A 13.5 kg motor travels bolted in its crate by one M8 bolt through a flange hole, and that hole must arrive unmarked, because a mounting bolt uses it later. The hole is 11 mm wide; measured from the flange's front face, which lies on the crate, the flange is 10.2 mm thick at the hole's centre, and its back leans by 1°, thicker towards the motor's neck, whose wall stands 16 mm from that centre. We need 5,000 guards a year that the customer can take out from behind with bare fingers once the crate bolt is gone.

The guard has to keep the bolt's thread off the hole, so it is a sleeve that lines it. Free-cutting steel, turned from bar and blackened, stands the bolt's knocks and is quick to make.

The bore is 8.4 mm for the M8 bolt. The shank is 10.85 mm, which leaves 0.15 mm of play, so the sleeve slides out by hand. A 13 mm collar, 1 mm thick, stops it against the flange's back. The shank is 9.3 mm long, so its front end stays about 1 mm behind the flange face and the flange itself lies on the crate.

Behind the collar a 10 mm nose stands out by 5.7 mm: that is what the fingers grip. The crate bolt's head or nut presses on it too, and its wall is only 0.8 mm. At the usual 25 Nm an M8 pulls with about 15.6 kN: that is 680 MPa on the nose's 23 mm², where the steel yields at about 400, and 410 MPa on the 38 mm² under the collar, where the flange's die-cast aluminium yields at about 160. That would crush the sleeve and mark the flange round the hole. So the packing instruction must hold the crate bolt to 5 Nm: 3.1 kN, which is 135 MPa in the nose and 83 MPa on the flange, and still 23 times the motor's weight. The limit also stands at the head of the program. The front edge is chamfered so that the sleeve finds the hole.

The part in CadQuery (millimetres):

```python
"""Flange bush. Guards the hole by which the motor is bolted in its crate. It is pulled out by hand, and the flange then takes its four M10.

z = 0 is the sleeve's front end, 1 mm behind the flange's front face, and z points to the rear.
The M8 crate bolt presses on the nose and is tightened to 5 Nm at most: its usual 25 Nm would crush the nose and mark the flange.
"""

import math
import cadquery as cq

DRAFT = 1.0  # outer faces of castings and mouldings
LEAD_IN, BREAK = 0.5, 0.3  # chamfers
FLANGE_T = 10.5
BOLT_CIRCLE = 165
BOLT_HOLE = 11
NECK = 133
BUSH_D, BUSH_AT, BUSH_L = 10, 1, 16
BUSH_BORE, BUSH_PLAY, BUSH_COLLAR_D, BUSH_COLLAR_T = 8.4, 0.15, 13, 1


def slope(length, angle):
    """What a drafted face gives way over that length."""
    return length * math.tan(math.radians(angle))


def section(*points):
    """The half section of a round shape, through (diameter, z) points."""
    return cq.Workplane("XZ").polyline([(d / 2, z) for d, z in points]).close()


BUSH_SEAT = FLANGE_T - slope((BOLT_CIRCLE - BUSH_COLLAR_D - NECK) / 2, DRAFT) - BUSH_AT  # on the flange's drafted back
BUSH = [
    (BOLT_HOLE - BUSH_PLAY - 2 * BREAK, 0), (BOLT_HOLE - BUSH_PLAY, LEAD_IN), (BOLT_HOLE - BUSH_PLAY, BUSH_SEAT),  # shank
    (BUSH_COLLAR_D, BUSH_SEAT), (BUSH_COLLAR_D, BUSH_SEAT + BUSH_COLLAR_T),  # collar
    (BUSH_D, BUSH_SEAT + BUSH_COLLAR_T), (BUSH_D, BUSH_L - BREAK), (BUSH_D - 2 * BREAK, BUSH_L),  # nose
]

bush = section((BUSH_BORE, 0), *BUSH, (BUSH_BORE, BUSH_L)).revolve(360, (0, 0, 0), (0, 1, 0))

result = bush
```
